This part carries the load of a hollow robot joint, 15 N m at peak, and lets a 45 mm cable bundle through; 500 a year. Heights run from the output face, which takes six M4 screws on Ø64 and a Ø56 spigot under 3 high. Two bearings (55 x 72 x 9) and a spacer sit from 8.95 to 34.95, clamped with 2.3 kN by an M54 x 0.75 nut whose thread runs from 38 to 43; a cover limits the length to 47.2. A steel drum of bore 106.4 grips over the first 4.5, 42 magnets (6.4 wide, between Ø101.6 and Ø105.5) start at 5.5, still coils reach down to 3.1 between Ø80 and Ø101, and a fixed sleeve of bore 72 round the bearings ends at 5.5.

Aluminium 6061 keeps the turning mass low. Bore, journal, thread and drum seat are turned in one chucking, so the magnets run true to the bearings.

The tube is bored to 50, with a Ø56 recess 3 deep for the spigot. Its journal is 55.01, a light press for the bearings with a wall of 2.5, and a Ø58 shoulder at 8.95 takes the nut's clamp.

Outward, the plate thins to 2 mm under the coils and leaves them 1.1. Near the bearing it thickens to a pad 8.5 high for the M4 threads. Their drill stops at 7.6, so no screw can reach the bearing. Six pockets between the threads save weight.

The rim is 106.48, which presses into the drum by 0.08. Above it, 42 slots, 6.5 wide, leave fingers between the magnets. They space the magnets during bonding and pass torque if the press fit should slip.

The part in build123d (millimetres):

```python
"""Hub, drawn upward from its output face at z = 0. Sizes named _Z are levels from a plane 42.7 above that face."""

from build123d import *

LENGTH = 49
BORE_D = 50
COVER_T = 6.3
OUTPUT_Z = COVER_T - LENGTH
EDGE, LEAD_IN, SEAM_EDGE = 0.5, 0.3, 0.15
BEARING_W = 9
FLOOR_Z = -8
NIP = 0.25  # the upper bearing's top lies this far above the fixed housing's floor, FLOOR_Z
RETAINER_Z = FLOOR_Z + NIP
SPACER_L = 8
ABUTMENT_D = 58
LOCATING_Z = RETAINER_Z - BEARING_W
FLOATING_Z = LOCATING_Z - SPACER_L - BEARING_W
JOURNAL_D = 55.01
SEAT_D, SEAT_H, SEAT_PRESS = 106.4, 4.5, 0.08  # still 0.03 tight at -20 C
MAGNETS = 42
PLATE_T, RIM_ID, RIM_OD, RIM_H, FINGER_H, FINGER_GAP = 2, 102.4, 105.4, 5.5, 7, 6.5
PAD_D, PAD_H, SCALLOP_AT, SCALLOP_W, SCALLOP_ARC, SCALLOP_H = 70.6, 8.5, 36.6, 14.2, 26, 4.5
PILOT_D, PILOT_H = 56, 3
OUTPUT_HOLES, OUTPUT_PCD, OUTPUT_THREAD, OUTPUT_DRILL, OUTPUT_SINK = 6, 64, 4, 3.3, 4.5
OUTPUT_DEPTH, OUTPUT_DRILL_DEPTH = 6.5, 7.6  # blind, so no screw reaches the bearing
LOCK_THREAD = 54
NOSE_D = 53
JOURNAL_END_Z, THREAD_END_Z, NOSE_Z, TUBE_END_Z = -5.6, -4, -0.2, 4.1


def half_section(corners):
    """The section of a turned piece from its corners: (diameter, z) or (diameter, z, chamfer)."""
    with BuildSketch(Plane.XZ) as section:
        with BuildLine():
            Polyline([(d / 2, z) for d, z, *_ in corners], close=True)
        make_face()
        for d, z, size in (c for c in corners if len(c) == 3):
            chamfer(section.vertices().sort_by_distance((d / 2, z, 0))[0], size)
    return section.sketch


def tapped_hole(thread, drill, depth, drill_depth):
    """A blind thread, downward from z = 0."""
    with BuildPart() as hole:
        with BuildSketch():
            Circle(thread / 2)
        extrude(amount=-depth)
        with BuildSketch():
            Circle(drill / 2)
        extrude(amount=-drill_depth)
    return hole.part


def scallop():
    """One of the pockets that lighten the hub's pad between the output threads."""
    arc = CenterArc((0, 0), SCALLOP_AT, (360 / OUTPUT_HOLES - SCALLOP_ARC) / 2, SCALLOP_ARC)
    with BuildSketch() as pocket:
        SlotArc(arc, SCALLOP_W)
    return pocket.sketch


seat, journal, thread, nose, end = (z - OUTPUT_Z for z in (FLOATING_Z, JOURNAL_END_Z, THREAD_END_Z, NOSE_Z, TUBE_END_Z))
section = half_section([
    (PILOT_D, 0, EDGE), (SEAT_D + SEAT_PRESS, 0, LEAD_IN), (SEAT_D + SEAT_PRESS, SEAT_H, SEAM_EDGE), (RIM_OD, SEAT_H),
    (RIM_OD, FINGER_H, LEAD_IN), (RIM_ID, FINGER_H), (RIM_ID, PLATE_T), (PAD_D, PLATE_T), (PAD_D, PAD_H), (ABUTMENT_D, PAD_H),
    (ABUTMENT_D, seat), (JOURNAL_D, seat), (JOURNAL_D, journal, EDGE), (NOSE_D, journal), (NOSE_D, thread),
    (LOCK_THREAD, thread), (LOCK_THREAD, nose - EDGE), (NOSE_D, nose), (NOSE_D, end, LEAD_IN), (BORE_D, end, LEAD_IN),
    (BORE_D, PILOT_H, EDGE), (PILOT_D, PILOT_H)])
pocket, m4 = scallop(), tapped_hole(OUTPUT_THREAD, OUTPUT_DRILL, OUTPUT_DEPTH, OUTPUT_DRILL_DEPTH)
with BuildPart() as hub:
    revolve(section, Axis.Z)
    with BuildSketch(Plane.XY.offset(RIM_H)), PolarLocations(RIM_ID / 2, MAGNETS):  # fingers space the magnets and key them to the hub
        Rectangle(FINGER_GAP, FINGER_GAP)
    extrude(amount=FINGER_H, mode=Mode.SUBTRACT)
    with BuildSketch(Plane.XY.offset(SCALLOP_H)), PolarLocations(0, OUTPUT_HOLES):
        add(pocket)
    extrude(amount=PAD_H - SCALLOP_H, mode=Mode.SUBTRACT)
    with Locations(Rot(180, 0, 0)), PolarLocations(OUTPUT_PCD / 2, OUTPUT_HOLES):
        add(m4, mode=Mode.SUBTRACT)
        CounterSinkHole(OUTPUT_THREAD / 2, OUTPUT_SINK / 2, OUTPUT_DEPTH, 90)

result = hub.part
```
